The oil and fuel tanks of a tracked robot have their ports high in the rear wall, so that a loose hose doesn't empty them. A pipe inside leads each port down to the floor.

- Tank inside: about 300 mm from rear to front, 350 mm high.
- The port's centre is 270 mm above the floor. The pipe is welded to the wall's inner face, round the port.
- Largest flow: 62 L/min of oil being sucked out, at no more than 1 m/s.
- On the suction side a strainer, 100 mm across and 30 mm deep, hangs under the pipe's end. Its collar clamps round the last 12 mm.
- The robot works on slopes of up to 15°, and the mouth should stay covered.
- The same pipe serves all four ports of a robot: 160 a year.

At 1 m/s, 62 L/min needs a bore of 36.3 mm. Tube of 42.4 × 2.6 has 37.2 mm and keeps the oil at 0.95 m/s.

One bend does the job. The pipe leaves the wall level, turns down on a 65 mm radius and drops 162 mm from the wall, close to halfway from rear to front. There the level changes least when the robot climbs or descends, and the strainer has free room all round.

Sideways the ports stand 85 mm off the tank's middle, so a side slope of 15° can lower the level at the pipe by 23 mm. At the strainer's far edge, 136 mm from the middle, it falls by 37 mm. To keep strainer and mouth covered, the tank must hold 45 + 37 = 82 mm of oil or fuel, measured on level ground.

It ends 45 mm above the floor. With the strainer's 30 mm under it, 15 mm remain below it for dirt to settle. The straight leg below the bend is 160 mm long, more than the clamp needs.

The high port saves the tank only when a hose comes off at the port itself. If it comes off at the pump or the engine, below the level in the tank, an open port lets the tank siphon out through this pipe, down to the mouth at 45 mm if the hose hangs that low, and spilt fuel or oil can catch fire on the engine. A vent hole at the top of the pipe would break the siphon, but on the suction side it would feed air to the pumps as soon as the level fell below it.

So the designer of the hose nipples is asked to put a valve into each, outside the tank's wall, where the pipe needs no change for it. A suction nipple gets an anti-siphon valve that opens at 0.1 bar. That holds back 1.1 m of oil, and from the filler's rim to the ground it is only 0.8 m. A return nipple gets a check valve that lets flow only into the tank. The pumps' suction limit has to allow for the anti-siphon valve's loss at full flow, which is at least the 0.1 bar. No tank is filled before its valves are in.

Mild steel tube bends and welds easily. It stays bare, because oil or fuel protects it and paint could flake off into the pumps.

The model, in FreeCAD:

```python
"""Dip pipe. Leads a port down to the tank's floor."""

import FreeCAD as App
import Part
from FreeCAD import Vector

T3 = 3.04
TANK = (400, 300, 350)


def mirrored(*half):
    """The right half of an outline, and its mirror image."""
    return [*half, *[(-u, *rest) for u, *rest in reversed(half)]]


TANK_PORTS = mirrored((85, 270))  # suction and return, each with a dip pipe
DIP_D, DIP_WALL, DIP_R = 42.4, 2.6, 65
DIP_PATH = [(T3 - TANK[1] / 2, TANK_PORTS[0][1]), (15, TANK_PORTS[0][1]), (15, 45)]


def rod(radius):
    """A solid rod along the dip pipe's path."""
    start, corner, end = [Vector(0, y, z) for y, z in DIP_PATH]
    bend_start = corner - Vector(0, DIP_R, 0)
    bend_centre = bend_start - Vector(0, 0, DIP_R)

    run = Part.makeCylinder(radius, bend_start.y - start.y, start, Vector(0, 1, 0))
    disc = Part.Face(Part.Wire(Part.makeCircle(radius, bend_start, Vector(0, 1, 0))))
    bend = disc.revolve(bend_centre, Vector(-1, 0, 0), 90)
    drop = Part.makeCylinder(radius, bend_centre.z - end.z, end)
    return run.multiFuse([bend, drop]).removeSplitter()


pipe = rod(DIP_D / 2).cut(rod(DIP_D / 2 - DIP_WALL))

result = pipe
Part.show(result)
```
